- One hand lifts and carries a 7 kg robot by this part, which hangs edge-down from it. With a jerk of three times its weight that is 206 N, pulling away from the wall.
- Datum: a point on the outside of the robot's side wall, 58 mm above the floor, at mid-length.
- The wall is 2.5 mm thick at the screws and flat for 76 mm to each side, from 31 mm below the datum to 34 above.
- Two M5 x 12 screws come through it from inside, 45.5 mm to each side of the datum. Water must not enter round them.
- The wheels reach 42 mm out from this wall; stay within that.
- Used outdoors, with gloves, in rain.
- 100 a year.

The pull goes straight into two screws, so the part is a bow with a foot over each. It is milled from 6061-T6 plate to 16 mm height and anodised; every contour is cut from one direction.

The bow stands out 38 mm, inside the wheels' reach, and leaves an opening of 77 x 33 mm for the fingers. In work gloves, at about 25 mm a finger, three go in and not four; at 7 kg each then carries 23 N. Its bar is 5 mm thick. Even taken as simply supported, it sees 206 × 77/4 ÷ (16 × 5²/6) = 60 MPa, far below yield. An 0.8 mm chamfer takes the sharp edge off the grip.

Each foot is 14.5 mm wide. Its blind M5 thread engages the screw for 8.75 mm, and being blind it lets no water through. Round the thread lies a recess 8 mm across and 0.75 mm deep for a 6 x 1 O-ring, squeezed by a quarter against the wall.

CAD program (CadQuery, mm):

```python
"""Handle."""

import cadquery as cq

PITCH = {2: 0.4, 2.5: 0.45, 3: 0.5, 4: 0.7, 5: 0.8}
HANDLE_H = 16
HANDLE_OUT = 38
HANDLE_BAR = 5
HANDLE_HALF, HANDLE_OPENING, HANDLE_FOOT, HANDLE_TIP = 53, 38.5, 15, 38.5
HANDLE_IN_R, HANDLE_OUT_R, HANDLE_EDGE = 4.5, 4, 0.8
HANDLE_SCREW_Y, M5_DEPTH = 45.5, 11.5
ORING_BORE, ORING_CORD, ORING_SEAT = 6, 1, 0.75  # an O-ring in each foot, squeezed 25%


def hole(body, d, depth):
    """A blind hole in each foot."""
    return (
        body.copyWorkplane(cq.Workplane("YZ"))
        .pushPoints([(HANDLE_SCREW_Y, 0), (-HANDLE_SCREW_Y, 0)])
        .hole(d, depth)
    )


def tapped(body, size, depth):
    """A blind thread, with two pitches of core hole under it."""
    body = hole(body, size, depth)
    return hole(body, size - PITCH[size], depth + 2 * PITCH[size])


opening = (
    cq.Workplane("XY")
    .box(2 * (HANDLE_OUT - HANDLE_BAR), 2 * HANDLE_OPENING, HANDLE_H)
    .edges("|Z")
    .fillet(HANDLE_IN_R)
)

handle = (
    cq.Workplane("XY")
    .polyline([
        (0, HANDLE_HALF), (-HANDLE_FOOT, HANDLE_HALF), (-HANDLE_OUT, HANDLE_TIP),
        (-HANDLE_OUT, -HANDLE_TIP), (-HANDLE_FOOT, -HANDLE_HALF), (0, -HANDLE_HALF),
    ])
    .close()
    .extrude(HANDLE_H / 2, both=True)
    .edges("|Z and (not >X)")
    .fillet(HANDLE_OUT_R)
    .cut(opening)
    .faces("|Z")
    .edges("not >X")
    .chamfer(HANDLE_EDGE)
)
handle = tapped(handle, 5, M5_DEPTH)
handle = hole(handle, ORING_BORE + 2 * ORING_CORD, ORING_SEAT)

result = handle
```
